Twelve steel plates that split the arc in a DC breaker must be held at 1.8 mm pitch by a cheek on each side, so 600,000 cheeks are needed a year for 300,000 breakers. Every plate is 0.8 mm thick and has two tabs on each side, 3 mm wide, 9 mm apart between centres and 1.2 mm long; the case leaves a pocket of 17.2 mm along the plates by 23.0 mm across the stack, and 1.3 mm between the plates' shoulders and the wall. Neighbouring plates differ by about 25 V while the arc burns, for some milliseconds, and the stack has to hold together by itself until it lies in the case.

The cheek spaces the plates and keeps them apart electrically beside an arc. Vulcanised fibre insulates, doesn't melt as a thermoplastic would, and is tough enough to be pierced with narrow webs. The cheek is flat, so a die pierces and blanks it from strip.

It measures 17 x 22.8 mm and drops into the pocket with 0.2 mm of room each way. There are 24 slots in two rows, 9 mm apart. Each is 2.8 x 0.78 mm, a little smaller than its tab, so the fibre grips the steel and the stack can be handled without a frame.

The pitch leaves webs of 1.02 mm between the slots, wider than the sheet is thick, and 1.1 mm beyond the first and last.

At 0.8 mm thick, the cheek lets the tabs stand out by 0.4 mm, enough to stake them, and they still end 0.1 mm short of the wall. The outline is symmetrical, so the same piece serves both sides.

The part in CadQuery (millimetres):

```python
"""Chute cheek."""

import cadquery as cq

CHUTE_L = 17
SPLITTERS, SPLITTER_T, SPLITTER_PITCH, SPLITTER_FIRST = 12, 0.8, 1.8, 10.1
TAB_W = 3
TAB_PITCH = 9
CHEEK_T = 0.8
CHEEK_Y = (8.6, 31.4)


def splitter_heights():
    return [SPLITTER_FIRST + k * SPLITTER_PITCH for k in range(SPLITTERS)]


cheek = (
    cq.Workplane("XY")
    .center(0, (CHEEK_Y[0] + CHEEK_Y[1]) / 2)
    .rect(CHUTE_L, CHEEK_Y[1] - CHEEK_Y[0])
    .extrude(CHEEK_T)
)
slots = (
    cq.Workplane("XY")
    .pushPoints([(x, y) for x in (-TAB_PITCH / 2, TAB_PITCH / 2) for y in splitter_heights()])
    .rect(TAB_W - 0.2, SPLITTER_T - 0.02)
    .extrude(CHEEK_T)
)

result = cheek.cut(slots)
```
